The control of a laboratory shaker reads its speed, 30 to 500 rpm, from a wheel on one of the crank shafts. It expects 60 light pulses a turn.

Measure from the top of the shaft's 29 mm collar, on the shaft axis. The shaft above the collar is 25.98 mm across (js7) for 28 mm, with a flat 12 mm from the axis, centred 10 mm up and 12 mm long. The wheel slides on from above and must not slip or drop.

A fixed optical fork reaches in from the side. Its gap runs from 1.5 mm below the collar's top to 3.5 mm above it. Its arms end 24 mm from the axis, the floor of its gap is at 32 mm, and the beam crosses at 27 mm. The wheel carries no load but its own. It runs inside the closed housing, near a warm motor. We make 1,000 shakers a year, with one wheel each.

Sixty holes a turn have a handy result: the pulses per second equal the speed in rpm. The holes are 1.5 mm across on a 27 mm radius. Their pitch is 2π × 27 / 60 = 2.83 mm, which leaves 1.33 mm of metal between them, so light and dark last about equally long.

The wheel is turned from 6061-T6 aluminium, which is opaque and light, and the track is then drilled. Its disc is 2 mm thick and runs with 1.5 mm of room on each side in the fork. At 60 mm across it stays 2 mm from the floor of the gap.

The hub is 42 mm across and clears the fork's arms by 3 mm. Its bore is 26 mm H7, which leaves 0.01 to 0.05 mm of play to slide it on. It rests on the shaft's collar, which sets the disc's height. It is 15 mm high, so that an M5 set screw 10 mm up meets the middle of the flat, and its 8 mm wall gives that screw its thread.

The model, in OpenSCAD:

```openscad
// Encoder wheel.

$fn = 96;

COLLAR_D = 26;
SET_Z = 71;
SET_D = 5;
HUB_D = 42;
HUB_Z = 61;
WHEEL_D = 60;
WHEEL_T = 2;
WHEEL_H = 15;
TRACK_R = 27;
TRACK_HOLES = 60;
TRACK_HOLE = 1.5;
CHAMFER = 0.5;
eps = 0.01;

// Turned disc and hub with a chamfered bore and a set screw toward +x.
module wheel(bore, set_z, set_d) {
    difference() {
        rotate_extrude()
            polygon([
                [bore / 2 + CHAMFER, 0],
                [WHEEL_D / 2 - CHAMFER, 0],
                [WHEEL_D / 2, CHAMFER],
                [WHEEL_D / 2, WHEEL_T],
                [HUB_D / 2, WHEEL_T],
                [HUB_D / 2, WHEEL_H - CHAMFER],
                [HUB_D / 2 - CHAMFER, WHEEL_H],
                [bore / 2 + CHAMFER, WHEEL_H],
                [bore / 2, WHEEL_H - CHAMFER],
                [bore / 2, CHAMFER]
            ]);
        translate([0, 0, set_z])
            rotate([0, 90, 0])
                cylinder(d = set_d, h = HUB_D);
    }
}

difference() {
    wheel(COLLAR_D, SET_Z - HUB_Z, SET_D);
    translate([0, 0, -eps])
        linear_extrude(WHEEL_T + 2 * eps)
            for (i = [0 : TRACK_HOLES - 1])
                rotate(i * 360 / TRACK_HOLES)
                    translate([TRACK_R, 0])
                        circle(d = TRACK_HOLE, $fn = 24);
}
```
